- Job: top of a 187×103×25 mm tape cassette, carrying door, panes, label and reel spring.
- Datum: x middle, y rear, z underside of the closed cassette.
- Base: meets it at z 12.5, but at z 21.7 from y 75.5 forward. Screws of 2.9 mm rise at (0,68), (±86,12), (±88,72.5) through 4.9 mm sockets 1.1 deep. Kerbs up to z 3.5 at y 82.5 and 96 back the latch's stops from x 80 inward.
- Panes: 1.2 thick, 41.8×47.3, inner edges x ±47.1, outer edges arched 43.9 about the reel axes (±45,47.5).
- Label: 78×44.5, centred (0,47.5); a thumb presses 50 N there.
- Reel spring: 0.3 strip with 2.6 mm holes (0,42.5), (0,52.5), lying against z 22.7.
- Door: 3 mm pivots at y 82.3, z 20, reaching in from x ±92.
- Reel flanges: top at z 19.6; may lift 1.8.
- Latch: hangs from x 86.8, z 20 down to z 4; stop it after 8° against 30 N.
- Tape guides: sleeves of 4 mm bore at (-83,97.7), (55,97.7) and a roller of 3 mm bore at (59.5,93.3), tops at z 21; a 2.5 mm supply pin at (-78,82.5), top at z 22.8.
- Reel brake: 3.2 mm pawl posts at (±18,6.5), tops at z 13.5; a release lever on a 2.6 mm axle at y 11.5, z 3, in pockets of the base that are open at z 4.5. Shut them, and stop the lever after 66° against 30 N.
- Quantity: 10 million yearly.

HIPS is tough enough for screws and snapped-in pivots, and it suits injection moulding at this volume. The mould opens vertically, and a slide at each side forms the 3.3 mm pivot holes.

The wall is 1.5 mm. The label's 0.3 mm recess would leave 1.2 mm under the thumb, so a panel down to z 22.7 makes it 2.0 mm and gives the reel spring its seat. Two 2.4 mm pegs pass through the spring and are staked to 4 mm heads.

The panes sit on 1 mm ledges, whose 0.3 mm ridges melt in ultrasonic welding. The ledges are 0.8 mm thick, but beside the reel spring's tips the panel's relief leaves them a root of only 0.3 mm for 14 mm, too thin under a weld. Before the mould is made, the openings' inner edges must move from x ±47 to ±48, and the panes become 1 mm narrower. The relief must still end at x ±47, so in the program it needs its own figure instead of WINDOW_X; the root is then the full 0.8 mm. The model still has the edges at x ±47, and the relief tied to them. Bosses of 6.2 mm have 2.4 mm pilot holes, and end in 4.7 mm spigots that enter the base's sockets.

Ribs over the reels end at z 21.4, which limits the lift to 1.8 mm. Two stops for the latch hang to z 2, so that the base can back their feet. The pivot lugs have 0.8 mm lead-ins for the door's snap.

CAD program (build123d, mm):

```python
"""Upper shell. As staked, or as moulded."""

import math
from build123d import *

WIDTH, DEPTH, HEIGHT, CORNER_R, EDGE_BREAK = 187, 103, 25, 5.5, 0.4
SIDE = WIDTH / 2
STEP_Y, NOSE_X, TOP_FRONT = 75.5, 91.5, 91.7  # the top narrows to make room for the door
WALL, RIB, INSIDE_R, DRAFT = 1.5, 1.2, 0.5, 0.6
PLAY, FIT = 0.3, 0.1  # room for what moves, and for what is only located
SLOPE = math.tan(math.radians(DRAFT))
SEAM, DECK, CEILING = HEIGHT / 2, 21.7, HEIGHT - WALL  # the shells meet at SEAM behind the step, at DECK before it
FRONT, LEFT_X = 100.1, -87.8  # the front wall, and the wall beside the door spring
BRIDGES, BRIDGE_Y = ((-49, -22), (8, 37)), 99.5  # the tape passes before them
EAVE_Y = 100.6
EAVE_H = 1
OPENER_X, OPENER_W, OPENER_Y = 76.5, 4.5, 90  # IEC 60774 slot for the door opener; estimated
REAR_SCREW, FRONT_SCREW, MIDDLE_SCREW = (86, 12), (88, 72.5), (0, 68)
SCREWS = [MIDDLE_SCREW, *[(side * x, y) for x, y in (REAR_SCREW, FRONT_SCREW) for side in (-1, 1)]]
PILOT_D, LEAD_IN_D, LEAD_IN_H, BOSS_D, SPIGOT_D, SPIGOT_H = 2.4, 3, 1.3, 6.2, 4.7, 1
DIRECTOR_W, DIRECTOR_H = 0.6, 0.3  # energy directors of the ultrasonic welds, drawn into the piece that they melt into
VESTIGE_H, VESTIGE_W = 0.7, 3  # room for what a pin gate leaves standing
GRID_PITCH = 1.5
GRID_GROOVE, GRID_DEPTHS, GRID_MARGIN = 0.55, (0.15, 0.2), 0.5
WINDOW_X = 47
WINDOW_R = 44
WINDOW_H = 47.5
WINDOW_CORNERS = (2, 4)
WINDOW_T, LEDGE_W, LEDGE_Z = 1.2, 1, 23
RECESS = (82, 49)
LABEL_R = 3
RELIEF, RELIEF_TAPER = 0.3, 40  # of the label recess; the energy directors share its taper
REEL_X = 45
REEL_Y = 47.5
FLANGE_R = 44.5
REELS = SUPPLY, TAKEUP = (-REEL_X, REEL_Y), (REEL_X, REEL_Y)
WINDOW_PLACES = [Location(SUPPLY, 180), Location(TAKEUP)]
RIM_Z = 18.7
FLANGE_T = 0.9
REEL_GAP = 1.2
REEL_WALL = 0.9
GUARD_ANGLES = (-55, -25)
LIFT = 1.8
LIFT_STOP_R = 40
CUTOUTS = [
    [(BRIDGES[1][1], FRONT), (BRIDGES[1][1], REEL_Y), (51.5, REEL_Y), (51.5, FRONT)],
    [(BRIDGES[0][1], FRONT), (BRIDGES[0][1], 85), (0, 85), (BRIDGES[1][0], 94), (BRIDGES[1][0], FRONT)],
    [(-78.5, FRONT), (-78.5, 96), (-64.5, 85), (BRIDGES[0][0], REEL_Y), (BRIDGES[0][0], FRONT)]]
SLEEVES, ROLLER, PIN = ((-83, 97.7), (55, 97.7)), (59.5, 93.3), (-78, 82.5)  # the tape wraps each, from full reel to empty
SLEEVE_BORE = 4
ROLLER_BORE = 3
STUB_Z = 19
STUB_LEAD = 0.6
GUIDE_POSTS = [(SLEEVES, SLEEVE_BORE - PLAY), ([ROLLER], ROLLER_BORE - PLAY)]
PIN_D = 2.5
FUNNEL = 0.8
PANEL_W, PANEL_Y, PANEL_Z = 83, (20, 73), 22.7  # the top is thicker under the label, where it carries the spring
LEAF_T = 0.3
TIP_ROOM_X, TIP_ROOM_W = 34, 14  # the panel is relieved where the lifted tips rise
PEGS = [(0, -5), (0, 5)]
PEG_D = 2.4
STAKE_D = 4
STAKE_H = 0.7
PIVOT_Y = 82.3
EAR_R = 5
DOOR_T = 1.5
PIVOT_Z = HEIGHT - EAR_R
PIVOT_D = 3
BRACES, BRACE_Z = [((-85.5, 73), (-82.5, 88)), ((85.5, 72), (80.7, 82.5)), ((88, 74), (88, 77.2))], 15  # stiffen the top where the pivots bear on it
PIVOT, EAR_X = (PIVOT_Y, PIVOT_Z), SIDE - DOOR_T
PIVOT_SPANS = (EAR_X, NOSE_X - WALL - PLAY), (-EAR_X, LEFT_X + WALL + PLAY)
EYES, EYE_W, EYE_LEAD = (NOSE_X - PLAY - WALL / 2, LEFT_X + WALL / 2), 7, 0.8  # lugs under the top, into which the pivots are sprung
LATCH_X = 86.8
LATCH_Y0 = 80
LATCH_Z = 4
LATCH_T = 1.6
LATCH_SWING = 8
BUTTON_Y = 82.5
TOOTH_Y = 96
PILLAR_Y = LATCH_Y0 - PLAY - RIB
STOP_W = 4
STOP_Z = 2
STOP_X = Vector(-LATCH_T / 2, LATCH_Z - PIVOT_Z).rotate(Axis.Z, -LATCH_SWING).X + LATCH_X + (CEILING - LATCH_Z) * SLOPE
LEVER_Y, LEVER_Z, LEVER_W, LEVER_FOOT, LEVER_SWING, AXLE_D = 11.5, 3, 8, 10.5, 66, 2.6  # the brake's release lever; its foot swings aside, and the recorder's pin slides past it
PAWL = (18, 6.5)
PAWL_BOSS_Z = 11.4
ARM = 1.6
POST_D = 3.2
PAWL_POSTS = [(-PAWL[0], PAWL[1]), PAWL]
CHEEK_X, CHEEK_TOP = LEVER_W / 2 + PLAY + WALL / 2, 2 * LEVER_Z - WALL


def drafted(z0, z1, mode=Mode.ADD):
    """Extrudes the open sketch from z0 to z1, narrowing by the mould's draft."""
    prisms = extrude(amount=z1 - z0, mode=Mode.PRIVATE).solids()
    lean = math.copysign(DRAFT, z1 - z0)
    add([Pos(Z=z0) * p.draft(p.faces().filter_by(Plane.XY, reverse=True), Plane.XY, lean) for p in prisms], mode=mode)


def box(x0, x1, y0, y1, mode=Mode.ADD):
    """A rectangle between its four edges."""
    with Locations(((x0 + x1) / 2, (y0 + y1) / 2)):
        Rectangle(abs(x1 - x0), abs(y1 - y0), mode=mode)


def discs(places, d, mode=Mode.ADD):
    with Locations(*places):
        Circle(d / 2, mode=mode)


def bar(a, b, width):
    """A round-ended bar from a to b."""
    SlotCenterPoint((Vector(a) + Vector(b)) / 2, b, width)


def base_plan(inset=0):
    with BuildSketch() as plan:
        box(-SIDE, SIDE, 0, STEP_Y)
        fillet(plan.vertices().group_by(Axis.Y)[0], CORNER_R)
        Polygon((-NOSE_X, STEP_Y), (NOSE_X, STEP_Y), (NOSE_X, FRONT), (LEFT_X, FRONT), (LEFT_X, STEP_Y + NOSE_X + LEFT_X), align=None)
        box(OPENER_X - OPENER_W, OPENER_X, OPENER_Y, FRONT, Mode.SUBTRACT)
        for cutout in CUTOUTS:
            Polygon(*cutout, align=None, mode=Mode.SUBTRACT)
        discs(REELS, 2 * (FLANGE_R + REEL_GAP + (inset or REEL_WALL)))  # the wall is thinner round the reels
        if inset:
            offset(amount=-inset)
    return plan.sketch


def bridges(y0, y1, beyond=0):
    for x0, x1 in BRIDGES:
        box(x0 - beyond, x1 + beyond, y0, y1)


def top_plan(inset=0):
    with BuildSketch() as plan:
        box(inset - SIDE, SIDE - inset, inset, STEP_Y - inset)
        fillet(plan.vertices().group_by(Axis.Y)[0], CORNER_R - inset)
        box(inset - NOSE_X, NOSE_X - inset, STEP_Y - inset, TOP_FRONT - inset)
    return plan.sketch


def window_plan(inset=0):
    """The right window, about its reel's axis."""
    with BuildSketch() as plan:
        Circle(WINDOW_R - inset)
        box(WINDOW_X - REEL_X + inset, SIDE, inset - WINDOW_H / 2, WINDOW_H / 2 - inset, Mode.INTERSECT)
        for end, radius in zip((0, -1), WINDOW_CORNERS):
            fillet(plan.vertices().filter_by(lambda v: abs(v.Y) > 1).group_by(Axis.X)[end], radius - inset)
    return plan.sketch


def boss_plan(d, web):
    """The five screw bosses, their ties to the walls, and a guard behind each reel."""
    (x, y), centre, guard = REAR_SCREW, Vector(TAKEUP), FLANGE_R + REEL_GAP
    with BuildSketch() as plan:
        discs([TAKEUP], 2 * (guard + RIB))
        discs([TAKEUP], 2 * guard, Mode.SUBTRACT)
        Polygon(TAKEUP, *[centre + Vector(DEPTH, 0).rotate(Axis.Z, a) for a in GUARD_ANGLES], align=None, mode=Mode.INTERSECT)
        bar(REAR_SCREW, centre + (Vector(x, y) - centre).normalized() * (guard + RIB), RIB)
        box(x - RIB / 2, x + RIB / 2, WALL / 2, y)
        box(x, SIDE - WALL / 2, y - RIB / 2, y + RIB / 2)
        box(FRONT_SCREW[0], SIDE - WALL / 2, FRONT_SCREW[1] - web, STEP_Y - WALL / 2)
        mirror(about=Plane.YZ)
        discs(SCREWS, d)
    return plan.sketch


def grid():
    """The V-grooves of the top's square grid; they stop short of windows and label."""
    with BuildPart() as plain:
        with BuildSketch(Plane.XY.offset(HEIGHT)):
            with Locations(*WINDOW_PLACES):
                add(window_plan(-GRID_MARGIN))
            with Locations((0, REEL_Y)):
                RectangleRounded(RECESS[0] + GRID_MARGIN, RECESS[1] + GRID_MARGIN, LABEL_R)
        extrude(amount=WALL, both=True)
    for plane, span, depth in zip((Plane.XZ, Plane.YZ.shift_origin((0, TOP_FRONT / 2, 0))), (WIDTH, TOP_FRONT), GRID_DEPTHS):
        with BuildPart() as grooves:
            with BuildSketch(plane):
                with GridLocations(GRID_PITCH, 0, int(span / GRID_PITCH) - 1, 1):
                    Polygon((-GRID_GROOVE, HEIGHT + depth), (0, HEIGHT - depth), (GRID_GROOVE, HEIGHT + depth), align=None)
            extrude(amount=DEPTH, both=True)
            add(plain.part, mode=Mode.SUBTRACT)
        yield grooves.part


joined = True

with BuildPart() as shell:
    with BuildSketch():
        add(top_plan())
    drafted(SEAM, HEIGHT)
    chamfer(shell.edges().group_by(Axis.Z)[-1], EDGE_BREAK)
    with BuildSketch():
        add(top_plan(WALL))
    drafted(SEAM, CEILING, Mode.SUBTRACT)
    fillet(shell.faces().filter_by(Plane.XY).sort_by(Axis.Z)[1].edges(), INSIDE_R)
    with BuildSketch():  # the base's tall walls take over before the step
        box(-NOSE_X - FIT, NOSE_X + FIT, STEP_Y - PLAY, DEPTH)
    drafted(SEAM, CEILING, Mode.SUBTRACT)

    # Rim on the base's front walls, shelf under the door, eaves over the bridges, lugs for the pivots
    with BuildSketch():
        add(base_plan())
        add(base_plan(WALL), mode=Mode.SUBTRACT)
        box(LEFT_X, NOSE_X, TOP_FRONT - WALL, FRONT)
        box(LATCH_X - PIVOT_D, NOSE_X, PILLAR_Y, PILLAR_Y + RIB)
        box(EYES[0] - WALL / 2, NOSE_X, PILLAR_Y, PIVOT_Y + EYE_W / 2)
        box(PLAY - NOSE_X, NOSE_X - PLAY, STEP_Y - RIB, DEPTH, Mode.INTERSECT)
    drafted(DECK, CEILING)
    with BuildSketch():
        bridges(BRIDGE_Y, EAVE_Y)
    drafted(DECK, DECK + EAVE_H)
    with BuildSketch() as eyes:
        with Locations(*[(x, PIVOT_Y) for x in EYES]):
            Rectangle(WALL, EYE_W)
        front = eyes.vertices().group_by(Axis.Y)[-1].sort_by(Axis.X)
        chamfer([front[0], front[-1]], EYE_LEAD)
    drafted(DECK, PIVOT_Z - EYE_W / 2)
    for x0, x1 in PIVOT_SPANS:
        with BuildSketch(Plane.YZ.offset(x0)):
            discs([PIVOT], PIVOT_D + PLAY)
        extrude(amount=x1 - x0, mode=Mode.SUBTRACT)

    # Window openings with their ledges, label recess
    for inset, z0, z1, mode in ((-LEDGE_W, LEDGE_Z, CEILING, Mode.ADD), (0, HEIGHT - WINDOW_T, HEIGHT, Mode.SUBTRACT), (LEDGE_W, LEDGE_Z, HEIGHT, Mode.SUBTRACT)):
        with BuildSketch(Plane.XY.offset(z0)):
            with Locations(*WINDOW_PLACES):
                add(window_plan(inset))
        extrude(amount=z1 - z0, mode=mode)
    with BuildSketch(Plane.XY.offset(HEIGHT)):
        with Locations((0, REEL_Y)):
            RectangleRounded(*RECESS, LABEL_R)
    extrude(amount=-RELIEF, taper=RELIEF_TAPER, mode=Mode.SUBTRACT)

    # Each ledge carries an energy director, and dips under the window's gate at the middle of its arch
    with BuildSketch(Plane.XY.offset(HEIGHT - WINDOW_T)):
        with Locations(*WINDOW_PLACES):
            add(window_plan((LEDGE_W - DIRECTOR_W) / 2) - window_plan((LEDGE_W + DIRECTOR_W) / 2))
    extrude(amount=DIRECTOR_H, taper=RELIEF_TAPER)
    for inset, width, z, mode in ((-LEDGE_W, VESTIGE_W + 2 * RIB, LEDGE_Z, Mode.ADD), (0, VESTIGE_W, HEIGHT - WINDOW_T, Mode.SUBTRACT)):
        with BuildSketch(Plane.XY.offset(z)):
            with Locations(*WINDOW_PLACES):
                Circle(WINDOW_R - inset)
                Circle(WINDOW_R - LEDGE_W, mode=Mode.SUBTRACT)
            box(-SIDE, SIDE, REEL_Y - width / 2, REEL_Y + width / 2, Mode.INTERSECT)
            box(-REEL_X, REEL_X, 0, DEPTH, Mode.SUBTRACT)
        extrude(amount=VESTIGE_H, both=True, mode=mode)

    # Panel for the reel spring, stops over the reels; screw bosses with braces, spigots, pilot holes and lead-ins
    with BuildSketch(Plane.XY.offset(PANEL_Z)):
        box(-PANEL_W / 2, PANEL_W / 2, *PANEL_Y)
    extrude(amount=CEILING - PANEL_Z)
    with BuildSketch(Plane.XY.offset(PANEL_Z)):
        for side in (-1, 1):
            box(side * TIP_ROOM_X, side * WINDOW_X, REEL_Y - TIP_ROOM_W / 2, REEL_Y + TIP_ROOM_W / 2)
    extrude(amount=CEILING - PANEL_Z, mode=Mode.SUBTRACT)
    with BuildSketch():
        for x, y in REELS:
            box(x - RIB / 2, x + RIB / 2, WALL / 2, y - LIFT_STOP_R)
            box(x - RIB / 2, x + RIB / 2, y + LIFT_STOP_R, TOP_FRONT - WALL / 2)
    drafted(CEILING, RIM_Z + FLANGE_T + LIFT)
    with BuildSketch():
        for brace in BRACES:
            bar(*brace, RIB)
    drafted(CEILING, BRACE_Z)
    with BuildSketch():
        add(boss_plan(BOSS_D, PLAY))
    drafted(CEILING, SEAM)
    with BuildSketch(Plane.XY.offset(SEAM)):
        discs(SCREWS, SPIGOT_D)
    extrude(amount=-SPIGOT_H)
    with BuildSketch():
        discs(SCREWS, PILOT_D)
    drafted(SEAM - SPIGOT_H, CEILING, Mode.SUBTRACT)
    with BuildSketch(Plane.XY.offset(SEAM - SPIGOT_H)):
        discs(SCREWS, LEAD_IN_D)
    extrude(amount=LEAD_IN_H, mode=Mode.SUBTRACT)

    # Bosses over the pawls, funnel for the supply pin, stubs in sleeves and roller
    for places, bore, z in ((PAWL_POSTS, POST_D, PAWL_BOSS_Z), ([PIN], PIN_D + 2 * FIT, DECK - RIB)):
        with BuildSketch():
            discs(places, bore + 2 * RIB)
            discs(places, bore, Mode.SUBTRACT)
        drafted(CEILING, z)
    chamfer(shell.edges(Select.LAST).group_by(Axis.Z)[0].sort_by(SortBy.LENGTH)[0], FUNNEL)
    with BuildSketch(Plane.XY.offset(DECK)):
        for places, d in GUIDE_POSTS:
            discs(places, d)
    extrude(amount=STUB_Z - DECK)
    chamfer(shell.edges(Select.LAST).group_by(Axis.Z)[0], STUB_LEAD)

    # Ribs that shut the lever's pockets, and stops for lever and latch
    toe = Vector(LEVER_FOOT - RIB, ARM + WALL - LEVER_Z).rotate(Axis.Z, LEVER_SWING) + (LEVER_Y, LEVER_Z)
    face = toe.X + (CEILING - toe.Y) * SLOPE
    with BuildSketch():
        for x in (-CHEEK_X, CHEEK_X):
            box(x - WALL / 2, x + WALL / 2, LEVER_Y - AXLE_D, face)
    drafted(CEILING, CHEEK_TOP)
    with BuildSketch():
        box(-CHEEK_X, CHEEK_X, face - WALL, face)
    drafted(CEILING, toe.Y)
    with BuildSketch():
        for y in (BUTTON_Y, TOOTH_Y):
            box(STOP_X - STOP_W, STOP_X, y - WALL / 2, y + WALL / 2)
    drafted(CEILING, STOP_Z)

    # Pegs of the reel spring
    with Locations(*[(x, REEL_Y + y, PANEL_Z) for x, y in PEGS]):
        Cylinder(PEG_D / 2, LEAF_T + STAKE_H * (1 if joined else (STAKE_D / PEG_D) ** 2), align=(Align.CENTER, Align.CENTER, Align.MAX))
        if joined:
            with Locations((0, 0, -LEAF_T - STAKE_H / 2)):
                Cylinder(STAKE_D / 2, STAKE_H)

    for grooves in grid():
        add(grooves, mode=Mode.SUBTRACT)

result = shell.part
```
